Back half of a toy robot's head. Datum in mm: mid-plane, joint with the face, lower end of the neck; y rearward, z up.

- Face: 2.6 screws from behind at (x, z) ±14, 4.5, meeting its posts at y 0, and ±30, 83, at y −20.
- Body: its collar leaves a hole 48.5 wide, reaching y 18.25, and must retain the neck from above at z 6.4 by the joint, falling to 5.8 at the rear.
- Ear caps, 29 across with 32 mm flanges, centred y 0, z 58, x ±45.8, held half by each shell.
- Lid: 46 wide. Its 4 mm hinge pegs lie at y 26, z 88.5, out to x ±11.5, on a tail 16.8 wide. It is in place before this part arrives from behind, and must stop at 100°.
- Disc magazine, also in place: two fins at x ±9.8 end 0.2 mm in front of the lid's pegs and keep them from sliding forward.
- Launcher deck: 1.5 plate, top z 28, rear edge y 24.9, held at x ±12.5.
- A press on the lid puts 64 N on the pegs.
- 100,000 a year; drops of 0.9 m.

This shell goes on last, over parts already in place, so every seat in it is open to the front. It is ABS, 1.8 mm thick, moulded along the direction in which it is fitted.

The lid's pegs enter two slots, rounded at the rear and 4.3 mm high there. Lugs 3 mm thick beside the tail carry them and take the 64 N. The edge of the tail's notch, about 3.2 mm below the hinge axis, stops the open lid.

Half a groove on each side closes over the flange of an ear cap, so the caps need no cement. Two slotted ribs grip the deck's rear edge. A flange round the neck lies under the body's collar.

The four screws are sunk in tubes. The upper pair reach 20 mm past the joint to meet the face's posts, and a socket at the end of each tube centres its post. Round the lid's opening the surface is raised by 0.6 mm as a frame.

The part in build123d (millimetres):

```python
"""Rear helmet. Here the joint with the face lies at y = 8 and the lower end of the neck at z = 196."""

import math
from bisect import bisect
from functools import cache
from itertools import accumulate
from build123d import *

def polar(radius, angle, about=(0, 0)):
    return about[0] + radius * math.cos(math.radians(angle)), about[1] + radius * math.sin(math.radians(angle))


def both(half):
    """A symmetric outline from its half on the positive side."""
    return [*half, *((-p[0], *p[1:]) for p in half[::-1] if p[0])]


def oblong(u0, u1, v0, v1, r=0):
    return [(u0, v0, r), (u1, v0, r), (u1, v1, r), (u0, v1, r)]


WALL = 1.8
RIB, DRAFT = 1.2, 0.8
CLEAR = 2.9
BOSS = 5.2
WELL = 5.6
SEAT = 1.8  # plastic under a screw head
FAR = 150  # beyond any piece
HEAD_SEAM = 8.0
FACE = ((206, 28, 38, 2.3, 0), (209, 31.5, 49, 2.3, 4), (215, 35, 61.5, 2.1, 13), (222, 38, 65, 2, 17), (230, 41, 65, 2, 17), (237, 42, 58.5, 2.7, 7), (250, 42.5, 57.5, 3, 5), (265, 42, 56.5, 3, 3), (277, 40, 54, 3, 1), (284, 36, 49, 2.8, 0), (289, 30, 41, 2.5, 0))
NAPE = tuple((z, half, depth, 2.4) for (z, half, *_), depth in zip(FACE, (24, 27, 30, 32, 34, 35, 36, 35, 31, 27, 22)))  # depths
HELMET = ((228, 43, 52, 2.8), (240, 45, 56, 2.9), (255, 46, 59, 3), (270, 44.5, 59.5, 3.1), (283, 40.5, 58.5, 3.2), (287, 38, 54, 2.8), (293, 32, 46, 2.4), (299, 23, 34, 2.2), (302.5, 12, 19, 2), (303.5, 6, 9, 2))
HELMET_BACK = tuple((z, half, depth, 2.3) for (z, half, *_), depth in zip(HELMET, (36, 39, 41, 39, 34.5, 32, 26.5, 19, 10, 5)))  # depths
MUZZLE_Y = -54.0
RIDGE = [(20, 238), (-3, 239.5, 8), (-11, 248, 10), (-16.5, 275, 9), (-36, 283), (-70, 287), (-70, 320), (20, 320)]  # edge of the helmet, from the side
NAPE_LINE = [(0, 238), (70, 242), (70, 320), (0, 320)]
EAR_AT, EAR_D, EAR_X = (HEAD_SEAM, 254.0), 29.0, 45.8
LID_HALF, LID_FRONT_Z, LID_HINGE, LID_TAIL = 23.0, 287.4, (34.0, 284.5), 8.0  # hinge and tail
LID_PEG, LID_STOP, LID_NOTCH = 4.0, 3.65, 292.5  # its pegs; the edge that stops it, under the hinge; the top of the notch for its tail
NECK = both([(23, -20, 13), (24, HEAD_SEAM), (23, 26, 12)])
NECK_Z = (196.0, 202.1, 206.0)  # its lower end, its flange and the underside of the head
HEAD_SCREWS = [((side * x, z), y, floor) for x, z, y, floor in ((14, 200.5, HEAD_SEAM, -14), (30, 279, -12, -29.5)) for side in (1, -1)]  # place, joint face, floor of the hole
DECK_Z = 224.0
PLATE = 1.5
DECK_GRIPS = ((23.0, -32.0, -36.0), (12.5, 29.5, 33.0))  # ribs that hold the deck: x, free end, floor of the slot


def spot(axis, u, v, s):
    """The point at s along the axis. Across x, (u, v) is (y, z); across y, (x, z); across z, (x, y)."""
    return Vector(*{"x": (s, u, v), "y": (u, s, v), "z": (u, v, s)}[axis])


def contour(outline, to_space, grow=0.0):
    """A closed wire through corners (u, v) or (u, v, radius), moved outward by grow."""
    corners = [Vector(p[0], p[1]) for p in outline]
    sense = math.copysign(1, sum(a.cross(b).Z for a, b in zip(corners, corners[1:] + corners[:1])))
    runs = []
    for k, p in enumerate(corners):
        a, b = (p - corners[k - 1]).normalized(), (corners[(k + 1) % len(corners)] - p).normalized()
        turn = math.atan2(a.cross(b).Z, a.dot(b))
        p = p + Vector(a.Y + b.Y, -a.X - b.X) * (sense * grow / (1 + a.dot(b)))
        if len(outline[k]) > 2 and outline[k][2]:
            r = max(outline[k][2] + grow * sense * math.copysign(1, turn), 0.15)
            leg = r * math.tan(abs(turn) / 2)
            runs.append([p - a * leg, p + (b - a).normalized() * (r / math.cos(turn / 2) - r), p + b * leg])
        else:
            runs.append([p])
    for k, (run, after) in enumerate(zip(runs, runs[1:] + runs[:1])):
        assert (after[0] - run[-1]).dot(corners[(k + 1) % len(corners)] - corners[k]) > -1e-6, f"no room for the corner at {outline[k]}"
    runs = [[to_space(p.X, p.Y) for p in run] for run in runs]
    edges = []
    for run, after in zip(runs, runs[1:] + runs[:1]):
        edges += [Edge.make_three_point_arc(*run)] if len(run) == 3 else []
        edges += [Edge.make_line(run[-1], after[0])] if (run[-1] - after[0]).length > 1e-5 else []
    return Wire(edges)


def prism(axis, outline, a, b, draft=0.0, grow=0.0, true_at=None):
    """An outline drawn from a to b along the axis, narrowing by the draft."""
    lean = math.tan(math.radians(draft)) * math.copysign(1, b - a)
    ends = [contour(outline, lambda u, v: spot(axis, u, v, s), grow - lean * (s - (a if true_at is None else true_at))) for s in (a, b)]
    return Solid.make_loft(ends, ruled=True) if draft else Solid.extrude(Face(ends[0]), spot(axis, 0, 0, b - a))


def turned(axis, at, profile):
    """A profile of (radius, station) or (radius, station, corner radius), revolved about the axis through at."""
    face = Face(contour(profile, lambda r, s: spot(axis, *polar(r, 37, at), s)))
    return Solid.revolve(face, 360, Axis(spot(axis, *at, 0), spot(axis, 0, 0, 1)))


def rod(axis, at, d, a, b, draft=0.0):
    """A pin or hole of diameter d at a, narrowing toward b by the draft."""
    return turned(axis, at, [(0, a), (d / 2, a), (d / 2 - abs(b - a) * math.tan(math.radians(draft)), b), (0, b)])


def block(x=(-FAR, FAR), y=(-FAR, FAR), z=(-FAR, 3 * FAR)):
    return Solid.make_box(*(abs(b - a) for a, b in (x, y, z)), Plane((min(x), min(y), min(z))))


def cut(*tools):
    add(tools, mode=Mode.SUBTRACT)


def common(a, b):
    return Part(a.intersect(b).solids())


def eased(rows, count):
    """Rows at even steps, on curves that pass through the given rows and never overshoot them."""
    steps = [math.hypot(b[0] - a[0], max(abs(b[1] - a[1]), abs(b[2] - a[2]))) for a, b in zip(rows, rows[1:])]
    rates = [[(v - u) / h for u, v in zip(a, b)] for a, b, h in zip(rows, rows[1:], steps)]
    slopes = [rates[0], *([2 * p * q / (p + q) if p * q > 0 else 0 for p, q in zip(a, b)] for a, b in zip(rates, rates[1:])), rates[-1]]
    run, out = [0, *accumulate(steps)], []
    for i in range(count):
        s = i * run[-1] / (count - 1)
        k = min(bisect(run, s), len(steps)) - 1
        t, h = (s - run[k]) / steps[k], steps[k]
        out.append([(1 + 2 * t) * (1 - t) ** 2 * a + t * (1 - t) ** 2 * h * p + t * t * (3 - 2 * t) * b + t * t * (t - 1) * h * q for a, b, p, q in zip(rows[k], rows[k + 1], slopes[k], slopes[k + 1])])
    return out


def arch(half, high, n, flat, lean):
    """Seventeen points evenly along a half section: n = 2 is an ellipse, more is fuller; flat is the half width of a level crown."""
    turns = [k * math.pi / 200 for k in range(101)]
    fine = [((flat + (half - flat) * abs(math.cos(t)) ** (2 / n)) * (1 - lean * math.sin(t) ** (2 / n) * high / half), high * math.sin(t) ** (2 / n)) for t in turns]
    fine.append((0, high + 0.04 * flat + 1e-6))
    run = [0, *accumulate(math.dist(a, b) for a, b in zip(fine, fine[1:]))]
    side = []
    for k in range(8):
        i = bisect(run, s := run[-1] * k / 8) - 1
        side.append(tuple(a + (b - a) * (s - run[i]) / (run[i + 1] - run[i]) for a, b in zip(fine[i], fine[i + 1])))
    return [*side, fine[-1], *((-u, h) for u, h in side[::-1])]


@cache
def skin(rows, axis, pull, parting=0.0, grow=0.0, past=0.0, count=20):
    """One side of a sculpted body, lofted along the axis and drafted toward the pull ("+x", "-y", ...).
    Rows are (station, half width, height over the parting, fullness, flat, centre); the last two may be left off.
    grow moves the surface outward; past lets the body reach beyond the parting."""
    lean = math.tan(math.radians(2))
    along, up = spot(axis, 0, 0, 1), spot(pull[1], 0, 0, 1 if pull[0] == "+" else -1)
    across, base = Vector(1, 1, 1) - along - spot(pull[1], 0, 0, 1), spot(pull[1], 0, 0, parting)
    rows = eased([(*r, 0, 0)[:6] for r in rows], count)
    middle, reach = (rows[0][0] + rows[-1][0]) / 2, (rows[-1][0] - rows[0][0]) / 2
    station = lambda s, h: s - lean * h * (s - middle) / reach
    grid = [[Vector(station(s, h), centre + u, h) for u, h in arch(half, high, n, flat, lean)] for s, half, high, n, flat, centre in rows]
    wires = []
    for i, row in enumerate(grid):
        before, after = grid[max(i - 1, 0)], grid[min(i + 1, count - 1)]
        ways = [row[min(j + 1, 16)] - row[max(j - 1, 0)] for j in range(17)]
        points = [p + w.cross(b - a).normalized() * grow for p, w, a, b in zip(row, ways, before, after)]
        for j, k in ((0, 1), (16, 15)):
            points[j] = Vector(points[j].X, points[j].Y, 0)
        stubs = [points[j] - Vector(0, (points[k].Y - points[j].Y) / points[k].Z * 0.5, 1) * max(points[k].Z, past + 0.6) for j, k in ((0, 1), (16, 15))]
        points = [stubs[0], *points, stubs[1]]
        if i in (0, count - 1):
            points = [Vector(station(rows[i][0], p.Z) + (grow if i else -grow), p.Y, p.Z) for p in points]
        points = [base + along * p.X + across * p.Y + up * p.Z for p in points]
        wires.append(Wire([Edge.make_spline(points, parameters=list(range(19))), Edge.make_line(points[-1], points[0])]))
    span = (parting - past, parting + FAR) if pull[0] == "+" else (parting - FAR, parting + past)
    return common(Solid.make_loft(wires), block(**{"z": (-2 * FAR, 3 * FAR), pull[1]: span}))


def tunnel(axis, at, face, out):
    """The tube in which a screw head is sunk. It meets a boss at face, and its socket centres that boss."""
    return rod(axis, at, WELL + 2 * RIB, face - math.copysign(1, out - face), out, -DRAFT)


def well(axis, at, face, out):
    """The bore of a tunnel: socket, clearance hole and room for the head."""
    way, socket = math.copysign(1, out - face), BOSS / 2 + 0.12
    return turned(axis, at, [(0, face - 1.2 * way), (socket + 0.2, face - 1.2 * way), (socket, face), (CLEAR / 2, face), (CLEAR / 2, face + SEAT * way), (WELL / 2, face + SEAT * way), (WELL / 2 + 0.015 * abs(out - face), out), (0, out)])


def head_side(way, past=0.0):
    return block(y=(HEAD_SEAM - way * past, HEAD_SEAM + way * FAR))


@cache
def head_form(way, grow=0.0, past=0.0):
    """The front (way -1) or back (way 1) of the head with helmet, ear bosses and neck."""
    pull = "-y" if way < 0 else "+y"
    with BuildPart() as form:
        add(skin(FACE if way < 0 else NAPE, "z", pull, HEAD_SEAM, grow, past, 26))
        if way < 0:
            cut(block(y=(-FAR, MUZZLE_Y - grow)))
        add(common(skin(HELMET if way < 0 else HELMET_BACK, "z", pull, HEAD_SEAM, grow, past), prism("x", RIDGE if way < 0 else NAPE_LINE, -60, 60, grow=grow)))
        if grow:
            ear = [(0, 30), (21.5 + grow, 30), (21.2 + grow, EAR_X + grow), (0, EAR_X + grow + 1.2)]
        else:
            ear = [(0, 30), (21.8, 30), (21.3, EAR_X + 0.3, 1), (18.6, EAR_X + 1), (18, EAR_X + 3.2, 0.8), (0, EAR_X + 5.5)]
        rounds = [turned("x", EAR_AT, [(r, side * x, *rest) for r, x, *rest in ear]) for side in (1, -1)]
        neck = prism("z", NECK, NECK_Z[0] + grow, NECK_Z[2] + 5, grow=grow)
        add([common(s, head_side(way, past)) for s in (*rounds, neck)])
    return form.part


def ear_groove(side):
    r = EAR_D / 2 + 0.15
    return turned("x", EAR_AT, [(q, side * x) for q, x in ((0, 41), (r - 0.3, 41), (r, EAR_X - 0.25), (r + 1.6, EAR_X - 0.1), (r + 1.6, EAR_X + 1.4), (r, EAR_X + 1.55), (r + 0.3, 58), (0, 58))])


def lid_opening(way, grow=0.0):
    """The opening in the crown, drawn along the pull of each shell."""
    low = [(LID_HALF, LID_FRONT_Z, 1)] if way < 0 else [(LID_TAIL + 0.9, LID_HINGE[1] - LID_STOP), (LID_TAIL + 0.9, LID_NOTCH), (LID_HALF, 295)]
    return prism("y", both([*low, (LID_HALF, 315)]), HEAD_SEAM - way * 2, HEAD_SEAM + way * 60, DRAFT, grow, HEAD_SEAM)


def neck_flange(way):
    """The flange that the torso's collar closes on."""
    ring = prism("z", NECK, NECK_Z[0] - 1, NECK_Z[1] + 1, grow=1.8).cut(prism("z", NECK, NECK_Z[0] - 2, NECK_Z[1] + 2, grow=-1))
    return common(ring, prism("y", oblong(-40, 40, NECK_Z[1] - 3, NECK_Z[1]), HEAD_SEAM, HEAD_SEAM + way * 32, 1.4))


def neck_end(way):
    """Trims the neck's lower edge, with draft."""
    return prism("x", [(HEAD_SEAM - way * 5, NECK_Z[0] + 0.2), (HEAD_SEAM + way * 40, NECK_Z[0] + 1), (HEAD_SEAM + way * 40, 180), (HEAD_SEAM - way * 5, 180)], -40, 40)


def deck_grips(way):
    x, end, floor = DECK_GRIPS[way > 0]
    slot = prism("y", oblong(-40, 40, DECK_Z - PLATE - 0.1, DECK_Z + 0.1), floor, end - way, -1)
    return [prism("y", oblong(side * x - 0.6, side * x + 0.6, DECK_Z - 5, DECK_Z + 4), end, end + way * 26, -DRAFT).cut(slot) for side in (1, -1)]


def lid_seat():
    """The slots in which the lid's pegs turn."""
    (y, z), r = LID_HINGE, LID_PEG / 2 + 0.15
    return prism("x", [(y - 6, z - r - 0.12), (y + r, z - r, r - 0.05), (y + r, z + r, r - 0.05), (y - 6, z + r + 0.12)], -LID_TAIL - 3.9, LID_TAIL + 3.9)


y, z = LID_HINGE
with BuildPart() as shell:
    add(head_form(1))
    add(common(skin(HELMET_BACK, "z", "+y", HEAD_SEAM, 0.6), prism("y", both([(LID_HALF + 4.5, LID_FRONT_Z + 1.6), (LID_HALF + 4.5, 315)]), HEAD_SEAM, 60, DRAFT)))
    tubes = [tunnel("y", at, face, 55) for at, face, _ in HEAD_SCREWS]
    lugs = [prism("y", oblong(side * (LID_TAIL + 0.5), side * (LID_TAIL + 3.5), z - 4.6, LID_NOTCH + 2), y - LID_PEG / 2, 50, -DRAFT) for side in (1, -1)]
    cut(head_form(1, -WALL, 1).cut(*tubes, *lugs, *deck_grips(1)))
    add([neck_flange(1), *(common(t, head_side(-1)) for t in tubes)])
    cut(ear_groove(1), ear_groove(-1), lid_opening(1), lid_seat(), neck_end(1), *(well("y", at, face, 55) for at, face, _ in HEAD_SCREWS))

result = shell.part
```
